- A worker holds this upright handle to drive a cart by hand, with a thumb joystick on top.
- It stands on a level rail, centred 15 mm from the rail's rear edge on a slot 8.2 mm wide with 2.2 mm lips, running crosswise to the cart.
- A metal core, 20 mm in diameter and 70 mm tall, already stands on the rail on the handle's axis. It takes the pull; the handle must not turn on it.
- The joystick's body is 14 mm across and reaches 18 mm down.
- Two leads, 3 and 2 mm thick, run from it and must leave near the foot, on the worker's side.
- Load: about 120 N from one hand.
- Bare or gloved hands, indoors. 60 a year.

The core carries the force, so the grip can be shaped for the hand and the wiring. It is 195 mm tall and oval throughout: 30 x 34 mm at the foot, swelling to 40 x 52 mm under the upper fingers, then narrowing to the joystick so that the thumb reaches it.

Round the core it is solid, with a 20.3 mm bore that leaves a thin gap for glue. Glue alone shouldn't resist twisting, so two keys, 7.8 mm wide and 2 mm deep, drop into the rail's slot. Above the core it is hollow with walls of about 3 mm.

The leads come down through the hollow, follow a channel beside the core and leave by a 7 mm hole 28 mm above the rail. A channel inside a swelling oval would need a split mould with cores. Sintered PA12 makes it in one piece, which is right for 60 a year.

CAD program (build123d, mm):

```python
"""Grip. Two keys in the rail's slot keep it from turning."""

from build123d import *

PROFILE = 30
SLOT_W = 8.2
GRIP_WALL = 3
STICK_D = 14
STICK_Y = -4
GRIP_CORE_D, GRIP_CORE_L, GRIP_LEAD_Y, GRIP_KEY = 20, 70, 12, 2
GRIP_ROWS = [(0, 15, 17, 0), (50, 16.5, 20, 0), (105, 19, 24, 1), (150, 20, 26, 2), (175, 16.5, 20, 0), (195, 11, 11.5, STICK_Y)]  # height, half depth, half width, shift
GRIP_H, GRIP_LEAD_Z = GRIP_ROWS[-1][0], 28
X = Vector(1, 0, 0)
Z = Vector(0, 0, 1)
UP = (Align.CENTER, Align.CENTER, Align.MIN)


def pin(at, along, d, length, mode=Mode.ADD):
    with Locations(Plane(at, z_dir=along)):
        Cylinder(d / 2, length, align=UP, mode=mode)


def pierce(at, along, d, depth):
    pin(at, along, d, depth, Mode.SUBTRACT)


def block(low, high, mode=Mode.ADD):
    with Locations(low):
        Box(*(b - a for a, b in zip(low, high)), align=Align.MIN, mode=mode)


def grip_sections(wall, rows):
    with BuildPart() as part:
        for z, depth, width, shift in rows:
            with BuildSketch(Plane.XY.offset(z)):
                with Locations((0, shift)):
                    Ellipse(depth - wall, width - wall)
        loft()
    return part.part


room = [(GRIP_CORE_L, *GRIP_ROWS[1][1:]), *GRIP_ROWS[2:-1], (GRIP_H - 10, 13.5, 15, STICK_Y + 2)]
outside, inside = grip_sections(0, GRIP_ROWS), grip_sections(GRIP_WALL, room)
with BuildPart() as part:
    add(outside)
    add(inside, mode=Mode.SUBTRACT)
    block((0.2 - SLOT_W / 2, -16, -GRIP_KEY), (SLOT_W / 2 - 0.2, 16, 0))
    pierce((0, 0, -GRIP_KEY), Z, GRIP_CORE_D + 0.3, GRIP_KEY + GRIP_CORE_L + 1)
    block((-6, 6, GRIP_LEAD_Z - 4), (3, GRIP_LEAD_Y + 2, GRIP_CORE_L + 1), Mode.SUBTRACT)
    pierce((0, STICK_Y, GRIP_H), -Z, STICK_D + 0.3, 14)
    pierce((0, GRIP_LEAD_Y - 0.5, GRIP_LEAD_Z), -X, 7, PROFILE)

result = part.part
```
